This cover closes a pool robot's filter chamber, opens by 90° by hand, and must stay shut against 15 N at its free edge when the robot is lifted full of water. Ahead of the hinge axis, above it (+) or below it (-), and to each side of the centre plane, in mm, it meets: two arms, screwed at 49.6/+3/73.5 and 60.6/+3/73; a trim strip, screwed at 78/+1.5/71.5, 121/-10.5/60 and 144/-20/24; two catch pockets 10 mm wide at 173/-78.5/30; the shell's top, which falls from 31 below the axis at 41 to 68 below it at 177.5 and lies 0.15 mm under the lid's edge; the shell's hand recess, whose back wall is at 172; the deck's edge at 40.5, with a round nose of 76 mm diameter centred at 20; and the filter's rim, which falls from the axis' height to 55 below it at the front and is sealed by a sponge profile made for a 1.6 mm edge. It sees sun, chlorine and 30,000 a year.

The lid is a large visible skin that also has to snap shut many times. Polycarbonate is tough enough to carry spring fingers in the same moulding, so the catch needs no extra parts.

The skin is 3 mm thick. Four bosses take the arms' screws, and six cups receive the trim's screws from below. A rib 1.6 mm thick follows the filter's rim, 1.5 mm above it, and carries the sponge profile.

At the front, a tongue gives the hand a grip. Behind it stand two fingers, each 14 mm wide, with barbs 8 mm wide that reach 2.4 mm into the pockets. The barbs' upper faces are square: a straight upward load does not cam them out, while pulling the tongue outward frees them. Under 15 N they carry only 0.4 MPa, so bending and not strength decides the hold; this is to be tested wet. Their lower faces slope, to snap in. One slide forms both.

The part in build123d (millimetres):

```python
"""Lid. x across, y from the nose to the tail, z up; the hinge axis lies at y = 20, z = 203."""

import math
from functools import cache
from itertools import accumulate, pairwise
from build123d import *

DRAFT = 0.6
WALL = 3
SEAM = 0.15  # the body's seams are under suction, and close to this
SIDES = (1, -1)
UP = (0, 0, 1)
DOWN = (0, 0, -1)
ADD, CUT, KEEP = Mode.ADD, Mode.SUBTRACT, Mode.INTERSECT
BASE = (Align.CENTER, Align.CENTER, Align.MIN)
PILOT = {2.9: 2.3, 3.5: 2.8, 4.2: 3.3}  # holes for thread-forming screws
CLEAR = {2.9: 3.2, 3.5: 3.9, 4.2: 4.6}
BODY_X = 141
CHEEK_X = 128
SEAM_Y, SEAM_GAP = -20.5, 1.6
CHEEK = [(-166.8, 84.5), (-165.8, 101), (-163.5, 118)]
BONNET = [(-157.5, 135), (-148, 146.5), (-136, 154.5), (-118, 161), (-95, 165.5), (-58, 170), (SEAM_Y - 0.5, 172)]
BONNET_EDGE = [(-156, 133.5), (-146, 144.5), (-134, 152), (-117, 158.5), (-95, 163.5), (-58, 168.5), (SEAM_Y - 0.5, 171)]
RECESS = [(25, 99), (58, 148)]
CATCH_X = 30
CATCH_Y = -153.2
CATCH_Z = 124.5
CATCH_W = 8
BARB_REACH = 2.4
FINGER_W = 14  # behind the tongue
LID = [
    [(10, -18, 219.8), (10, -21, 219.8), (10, -24, 219.8), (9, -26, 219.8), (7, -28, 219.8), (4, -29, 219.8), (0, -29.2, 219.8)],
    [(36, -18, 219.9), (35, -39, 217.5), (32.5, -52, 215.4), (28, -61, 213.8), (21, -66.5, 212.5), (11.5, -68, 212.2), (0, -68.2, 212.2)],
    [(62, -18, 219.4), (60, -55, 213), (55, -78, 207), (47.5, -94, 202), (36, -103, 199), (19, -106, 198.3), (0, -106.2, 198.3)],
    [(68.8, -18, 220.2), (66, -55, 214.6), (61, -80, 208.6), (53, -98, 203), (42, -110, 198.6), (23, -114.5, 196.9), (0, -115.2, 196.7)],
    [(80, -18, 218.4), (76, -57, 212.4), (70, -90, 203.8), (63, -113, 195.4), (52, -127, 189.3), (28, -133, 186.2), (0, -134, 185.6)],
    [(91.7, -18, 211.9), (87, -58, 205.5), (79.5, -94, 196), (71, -119, 186.3), (58, -133, 180), (31, -139, 177), (0, -140, 176.5)],
    [(106.7, -18, 210.6), (102, -61, 201.5), (94, -102, 189), (86, -129, 176.5), (72, -142.5, 167.5), (39, -148.5, 161.5), (0, -150, 160)],
    [(125, -18, 194), (120.5, -65, 184.5), (114, -107, 173), (107.5, -130, 162.5), (94, -143.3, 154.5), (49, -152.4, 146.6), (0, -154.5, 144)],
    [(128.6, -18, 185), (124.5, -66, 177.5), (118.5, -109, 168), (112, -132, 159), (97, -145.5, 152), (50, -154.1, 143.9), (0, -156, 141)],
    [(139.3, -18, 178), (135.5, -67, 172.5), (129.5, -111, 164.5), (121, -136, 156), (102, -148, 149.3), (51, -156.4, 140.8), (0, -158, 137.5)],
]
TRIM_SCREWS = [(71.5, -58, 204.5), (60, -101, 192.5), (24, -124, 183)]  # foot of each boss
ARM_SCREWS = [(73.5, -29.6), (73, -40.6)]
ARM_FOOT = 206
BASKET_Z = 30
BASKET_TOP = 206
BASKET_FOOT, BASKET_MOUTH = (106, -103, -50, 12), (114, -160, -47.5, 32)  # half width, front, rear, front corner
RIB_RISE = 1.5


def lean(height, draft=DRAFT):
    return height * math.tan(math.radians(draft))


def pegs(spots, way, d, length, mode=ADD, draft=DRAFT):
    """Round bosses or holes of diameter d at each spot, narrowing along way."""
    with Locations(*[Plane(spot, z_dir=way) for spot in spots]):
        if draft:
            Cone(d / 2, d / 2 - lean(length, draft), length, align=BASE, mode=mode)
        else:
            Cylinder(d / 2, length, align=BASE, mode=mode)


def pilots(spots, way, screw, depth):
    """Cored holes for thread-forming screws, to size 4 mm from the mouth."""
    pegs(spots, way, PILOT[screw] + 2 * lean(4), depth, CUT)


def outline(points, radii=0):
    """A closed polygon, with one radius or one for each corner."""
    points = [Vector(p) for p in points]
    radii = radii if isinstance(radii, (list, tuple)) else [radii] * len(points)
    arcs, ends = [], []
    for a, b, c, r in zip(points[-1:] + points[:-1], points, points[1:] + points[:1], radii):
        u, v = (a - b).normalized(), (c - b).normalized()
        half = math.acos(u.dot(v)) / 2
        ends.append((b + u * (r / math.tan(half)), b + v * (r / math.tan(half))))
        arcs.append([Edge.make_three_point_arc(ends[-1][0], b + (u + v).normalized() * (r / math.sin(half) - r), ends[-1][1])] if r else [])
    return Wire([e for k, arc in enumerate(arcs) for e in (Edge.make_line(ends[k - 1][1], ends[k][0]), *arc)])


def sewn(faces):
    solid = Solid(Shell(faces))
    return solid.fix() if solid.volume > 0 else Solid(solid.wrapped.Reversed()).fix()


def ruled(*wires):
    """Straight faces from wire to wire; the flat ones are true planes."""
    return sewn([Face(f.outer_wire()) if f.is_planar else f for f in Solid.make_loft(list(wires), ruled=True).faces()])


def about(centre, size):
    return centre - size / 2, centre + size / 2


def side_wire(x, runs):
    """A closed side profile at x. A run of two (y, z) is a line, of three an arc, of more a spline; lines join the runs."""
    runs, edges = [[Vector(x, *p) for p in run] for run in runs], []
    for run, after in zip(runs, runs[1:] + runs[:1]):
        if len(run) > 1:
            edges.append(Edge.make_line(*run) if len(run) == 2 else Edge.make_three_point_arc(*run) if len(run) == 3 else Edge.make_spline(run))
        if (run[-1] - after[0]).length > 1e-6:
            edges.append(Edge.make_line(run[-1], after[0]))
    return Wire(edges)


def across(xs, runs):
    """A side profile drawn out from one x to another."""
    return Solid.extrude(Face(side_wire(xs[0], runs)), (xs[1] - xs[0], 0, 0))


def dots(points):
    return [[p] for p in points]


def ring_curves(rings):
    """Splines through the rings and their mirror images, on common parameters."""
    full = [[Vector(p) for p in ring] + [Vector(-p.X, p.Y, p.Z) for p in map(Vector, ring[-2::-1])] for ring in rings]
    steps = [sum((ring[k + 1] - ring[k]).length for ring in full) for k in range(len(full[0]) - 1)]
    return [Edge.make_spline(ring, parameters=[t / sum(steps) for t in (0, *accumulate(steps))]) for ring in full]


def closed(faces, seam):
    """The solid inside these faces and the plane at y = seam."""
    rim = [e for f in faces for e in f.edges() if all(abs((e @ t).Y - seam) < 1e-4 for t in (0, 0.5, 1))]
    return sewn([*faces, Face(Wire(rim))])


def skin(rings, smooth=2):
    """A body through rings, the first and last of them flat; the first few flow into each other, the others are creases."""
    curves = ring_curves(rings)
    ends = [Face(Wire([c, Edge.make_line(c @ 1, c @ 0)])) for c in (curves[0], curves[-1])]
    bands = [Face.make_surface_from_curves(a, b) for a, b in pairwise(curves[smooth - 1:])]
    return closed([*ends, *Shell.make_loft([Wire([c]) for c in curves[:smooth]]).faces(), *bands], (curves[0] @ 0).Y)


def heading(ring, k):
    a, b = Vector(ring[max(k - 1, 0)]), Vector(ring[min(k + 1, len(ring) - 1)])
    return Vector(-1, 0, 0) if k == len(ring) - 1 else Vector(0, math.copysign(1, b.Y - a.Y), 0) if k == 0 else (b - a).normalized()


def spread(ring, by, drop=0, z=None):
    """The ring moved outward in plan, and down by drop or to the height z."""
    out = []
    for k, p in enumerate(map(Vector, ring)):
        way = heading(ring, k)
        p += Vector(way.Y, -way.X, 0).normalized() * math.copysign(1, ring[-1][1] - ring[0][1]) * (by[k] if isinstance(by, list) else by)
        out.append((p.X, p.Y, p.Z - (drop[k] if isinstance(drop, list) else drop) if z is None else z))
    return out


def inside(rings, wall):
    """The rings one wall further in; they are listed from the centre outward."""
    turn, out = math.copysign(1, rings[0][-1][1] - rings[0][0][1]), []
    for i, ring in enumerate(rings):
        out.append([])
        for k, p in enumerate(ring):
            normals = [((Vector(b[k]) - Vector(a[k])).cross(heading(ring, k)) * turn).normalized() for a, b in pairwise(rings[max(i - 1, 0):i + 2])]
            out[-1].append(tuple(Vector(p) - (normals[0] + normals[-1]) * (wall / (1 + normals[0].dot(normals[-1])))))
    return out


def height(body, x, y):
    """The top of a body over a spot."""
    return max(point.Z for point, _ in body.find_intersection_points(Axis((x, y, 0), UP)))


def beyond_seam(rings, y):
    return [[(ring[0][0], y, ring[0][2]), *ring[1:]] for ring in rings]


def offset_run(points, wall):
    """A side profile that runs from nose to tail, one wall further in."""
    ways = [(Vector(points[min(k + 1, len(points) - 1)]) - Vector(p)).normalized() + (Vector(p) - Vector(points[max(k - 1, 0)])).normalized() if 0 < k < len(points) - 1 else Vector(points[min(k + 1, len(points) - 1)]) - Vector(points[max(k - 1, 0)]) for k, p in enumerate(points)]
    return [(y + w.normalized().Y * wall, z - w.normalized().X * wall) for (y, z), w in zip(points, ways)]


def trapezoid(side, ys, grow=0, r=0):
    """A trough along y, from the (x, z) of its floor's corner and of its top corner; r rounds the first."""
    (x0, z0), (x1, z1) = side
    slope = (x1 - x0) / (z1 - z0)
    foot, top = x0 + grow * (math.hypot(1, slope) - slope), x1 + grow * math.hypot(1, slope)
    return ruled(*[outline([(-foot, y, z0 - grow), (foot, y, z0 - grow), (top, y + k, z1), (-top, y + k, z1)], [r and r + grow] * 2 + [0, 0]) for y, k in zip(ys, (-lean(z1 - z0), lean(z1 - z0)))])


TRIM_SPOTS = [(s * x, y, z) for x, y, z in TRIM_SCREWS for s in SIDES]
ARM_SPOTS = [(s * x, y, ARM_FOOT) for x, y in ARM_SCREWS for s in SIDES]


@cache
def lid_room():
    rings = inside(LID, WALL)
    rings[0] = spread(LID[0], -1, WALL)
    rings[-1] = spread(LID[-1], [-1.8, -1.8, -1.9, -2.1, -2.4, -2.6, -2.6], [2.2, 2.2, 2.2, 1.9, 1.5, 1.2, 1.2])
    return skin(beyond_seam([*rings, spread(rings[-1], 0.9, z=124)], -17), smooth=3)


@cache
def rim_stations():
    """Round the middle of the basket's rim: each spot, and the level step across the rim with the rise that goes with it."""
    roof = basket_roof()
    rim = (basket_form(BASKET_Z, BASKET_TOP + 1, 0.5) & roof).faces().sort_by(Axis.Z)[-1].outer_wire()
    spots = [rim @ (k / 72) for k in range(72)]
    ways = [(b - a).cross(Vector(UP)).normalized() for a, b in zip(spots[-1:] + spots, spots[1:] + spots[:1])]
    return [(p, w + Vector(0, 0, height(roof, p.X + w.X, p.Y + w.Y) - p.Z)) for p, w in zip(spots, ways)]


def along_rim(section):
    """A ring whose section has its corners at (across the rim, over it)."""
    curves = [Edge.make_spline([p + w * half + Vector(0, 0, rise) for p, w in rim_stations()], periodic=True, parameters=list(range(73))) for half, rise in section]
    return sewn([Face.make_surface_from_curves(a, b) for a, b in pairwise(curves + curves[:1])])


@cache
def lid_body():
    with BuildPart() as room:
        add(lid_room())
        pegs([(x, y, z - 2) for x, y, z in TRIM_SPOTS], UP, 9.6, 16, CUT, -DRAFT)  # cups for the trim's bosses
        pegs(ARM_SPOTS, UP, 6.6, 16, CUT, -DRAFT)  # bosses of the hinge arms

    def section(x, run):
        front = offset_run(CHEEK + run, -SEAM)
        return side_wire(x, [front[:3], front[2:], [(-10, front[-1][1] + 0.4)], [(-10, front[0][1])]])

    bonnet = ruled(section(-BODY_X - 1, BONNET_EDGE), section(2 - CHEEK_X, BONNET), section(CHEEK_X - 2, BONNET), section(BODY_X + 1, BONNET_EDGE))
    with BuildPart() as rib:  # carries the rim seal
        add(along_rim([(-0.8, RIB_RISE), (0.8, RIB_RISE), (1.1, 26), (-1.1, 26)]))
        add(Pos(0, 0, 1.2) * lid_room(), mode=KEEP)
    with BuildPart() as tongue:
        add(across((-60, 60), [[(-151.9, 144.2), (-154.4, 137.2), (-158.2, 128.2), (-161, 117.5)], [(-170, 117.5), (-170, 144.2)]]))
        add(trapezoid(RECESS, (-190, -140), -0.7), mode=KEEP)
        add(bonnet, mode=KEEP)
    with BuildPart() as lid:
        add(skin([*LID, spread(LID[-1], 1.2, z=126)], smooth=3))
        add(room.part, mode=CUT)
        add(bonnet, mode=CUT)
        add([across((-x, x), dots([(SEAM_Y - gap - lean(40), 150), (SEAM_Y - gap + lean(70), 260), (0, 260), (0, 150)])) for x, gap in ((200, 2 * SEAM), (91.7, SEAM_GAP))], mode=CUT)
        pegs([(0, 0, 205)], UP, 76 + 2 * SEAM_GAP, 25, CUT)
        add([tongue.part, rib.part])
        pegs(TRIM_SPOTS, UP, 6.2, 16, CUT, -DRAFT)
        pegs(TRIM_SPOTS, DOWN, CLEAR[2.9], 3, CUT, 0)
        for x, y, z in ARM_SPOTS:
            pilots([(x, y, z)], UP, 2.9, height(lid.part, x, y) - 2.2 - z)
        # Fingers that carry the two barbs
        add([across(about(s * CATCH_X, FINGER_W), dots([(CATCH_Y - 1.6, 138), (CATCH_Y - 0.6, 142.4), (CATCH_Y - 0.05, 142.4), (CATCH_Y - 0.3, CATCH_Z - 5.5), (CATCH_Y - 1.4, CATCH_Z - 5.5)])) for s in SIDES])
    return lid.part


def lid_barbs():
    """Their square faces keep the lid shut when the robot is lifted full of water; they let go when the tongue is pulled outward and up."""
    root, tip = CATCH_Y - 0.6, CATCH_Y + BARB_REACH
    return [across(about(s * CATCH_X, CATCH_W), dots([(root, CATCH_Z - 5.5), (root + 0.3, CATCH_Z - 5.5), (tip, CATCH_Z - 2), (tip, CATCH_Z - 0.25), (root, CATCH_Z - 0.15)])) for s in SIDES]


@cache
def make_lid():
    with BuildPart() as lid:
        add([lid_body(), *lid_barbs()])
    return lid.part


def basket_plan(z):
    """Half width, front, rear and front corner radius of the basket's outside at height z."""
    t = (z - BASKET_Z) / (BASKET_TOP - BASKET_Z)
    return [a + (b - a) * t for a, b in zip(BASKET_FOOT, BASKET_MOUTH)]


def basket_form(z0, z1, k=0):
    def rim(z):
        half, front, rear, r = basket_plan(z)
        return outline([(k - half, front + k * 1.05, z), (half - k, front + k * 1.05, z), (half - k, rear - k, z), (k - half, rear - k, z)], [r - k, r - k, 12 - k, 12 - k])

    return ruled(rim(z0), rim(z1))


def basket_roof(drop=0):
    """All under the rim, which follows the lid and falls toward the front."""
    rows = [(-156, (148, 147, 139, 137, 135)), (-138, (160, 158, 152, 149, 145)), (-112, (186, 184, 180, 170, 158)), (-80, (198, 197, 194, 186, 171)), (-42, (203, 203, 201, 195, 182))]
    sections = []
    for y, zs in rows:
        half = [Vector(x, y, z - drop) for x, z in zip((0, 30, 62, 92, 120), zs)]
        top = [Vector(-p.X, y, p.Z) for p in half[:0:-1]] + half
        sections.append(Wire([Edge.make_spline(top), *Wire.make_polygon([top[-1], (120, y, 20), (-120, y, 20), top[0]], close=False).edges()]))
    return Solid.make_loft(sections)


result = make_lid()
```
